The moving half of a robot's wrist turns a tool plate from upright to flat, 90 degrees in 0.4 s. It sits on a 16 mm shaft between two cheeks 86 mm apart. An air cylinder above pulls with 572 N along a vertical line 24 mm in front of the shaft; it has 50 mm of stroke, and its rod end has a 10 mm eye, 14 wide and 26 across. Two shock absorbers look down at 22 mm before and behind the shaft, 33 mm left of the middle, and must end the swing at 0 and 90 degrees. The tool plate, 84 x 48 mm, stands upright 50 mm in front of the shaft and carries 3 kg at 100 mm. Make 300 a year.

I put the crank pin 24 mm in front of the shaft and 24 mm above it. A quarter turn then brings it to a point 48 mm straight below, within the cylinder's 50, and the lever is 24 mm at both ends: 572 · 0.024 = 13.7 N·m when the cylinder pulls.

A solid aluminium block, 44 mm wide, does everything in one piece. A 15.5 mm slot takes the rod end and leaves ears of 14 mm. The crank pin is 40 mm long, so it bears on 40 - 15.5 = 24.5 mm of them, and its pressure is only 572 / (10 · 24.5) = 2.3 MPa.

Holes for two 8 mm stop pins lie in the left side, 22 mm in front of the shaft and 22 mm below it. Each comes up under its shock absorber at one end of the swing, so both ends can be set separately.

Pivot and crank holes are reamed in one set-up before slotting. Two M5 set screws grip the shaft, and four M5 threads hold the tool plate.

CAD program (CadQuery, mm):

```python
"""Flip block. About the pivot: its face carries the tool plate, its ears the crank pin, its left side the stop pins."""

import math
import cadquery as cq

PITCH = {3: 0.5, 4: 0.7, 5: 0.8, 6: 1, 8: 1.25, 10: 1.5, 12: 1.75}
LEAD_IN, PIN_FIT = 0.5, 0.02
PIVOT_BODY_D = 16
CRANK, CRANK_PIN_D = 24, 10  # a crank of 34 at 45 degrees, which leaves the piston 1 short of each end of its 50
FLIP_W, FLIP_FACE, FLIP_SLOT = 44, 50, 15.5
STOP_ARM = 22
STOP_PIN = (8, 36)
TOOL_SIZE = (84, 48, 10)
TOOL_SCREWS = (23, 26)


def tight(d):
    """The reamed hole that an m6 dowel is pressed into."""
    return round(d - PIN_FIT, 2)


def tap(places, size, depth):
    """A blind thread, with its core hole three pitches deeper. A through thread is drilled at its major diameter."""
    return places.cboreHole(round(size - PITCH[size], 1), size, depth, depth + 3 * PITCH[size])


boss, high, keel = 16, TOOL_SIZE[1] / 2, STOP_ARM + STOP_PIN[0]
right = cq.Workplane("YZ", origin=(FLIP_W / 2, 0, 0))
left = cq.Workplane("ZY", origin=(-FLIP_W / 2, 0, 0))
face = cq.Workplane("XZ", origin=(0, -FLIP_FACE, 0))
back = cq.Workplane("ZX", origin=(0, boss, 0))

flip = (
    cq.Workplane("YZ")
    .moveTo(boss, 0)
    .lineTo(STOP_PIN[0], -keel)
    .lineTo(-STOP_PIN[0], -keel)
    .lineTo(-FLIP_FACE, -high + 4)
    .lineTo(-FLIP_FACE, high - 4)
    .lineTo(-CRANK - 7, CRANK + 7)
    .threePointArc((-CRANK, CRANK + 7 + 9.9 - math.sqrt(9.9**2 - 7**2)), (-CRANK + 7, CRANK + 7))
    .lineTo(boss * math.sqrt(0.5), boss * math.sqrt(0.5))
    .threePointArc((boss * math.cos(math.pi / 8), boss * math.sin(math.pi / 8)), (boss, 0))
    .close()
    .extrude(FLIP_W / 2, both=True)
)
flip = flip.cut(
    cq.Workplane("XY")
    .box(FLIP_SLOT, FLIP_FACE + boss, CRANK + 14, centered=(True, False, False))
    .translate((0, -FLIP_FACE, CRANK - 14))
)
flip = (
    flip.copyWorkplane(right)
    .pushPoints([(0, 0)])
    .cskHole(PIVOT_BODY_D, PIVOT_BODY_D + 2 * LEAD_IN, 90)
    .copyWorkplane(right)
    .pushPoints([(-CRANK, CRANK)])
    .hole(tight(CRANK_PIN_D))
    .copyWorkplane(left)
    .pushPoints([(0, -STOP_ARM), (-STOP_ARM, 0)])
    .hole(tight(STOP_PIN[0]), STOP_PIN[1] / 2 + 2)
)
flip = tap(flip.copyWorkplane(face).rarray(*TOOL_SCREWS, 2, 2), 5, 13)
flip = flip.copyWorkplane(back).pushPoints([(0, -15), (0, 15)]).hole(5, boss - 4)

result = flip
```
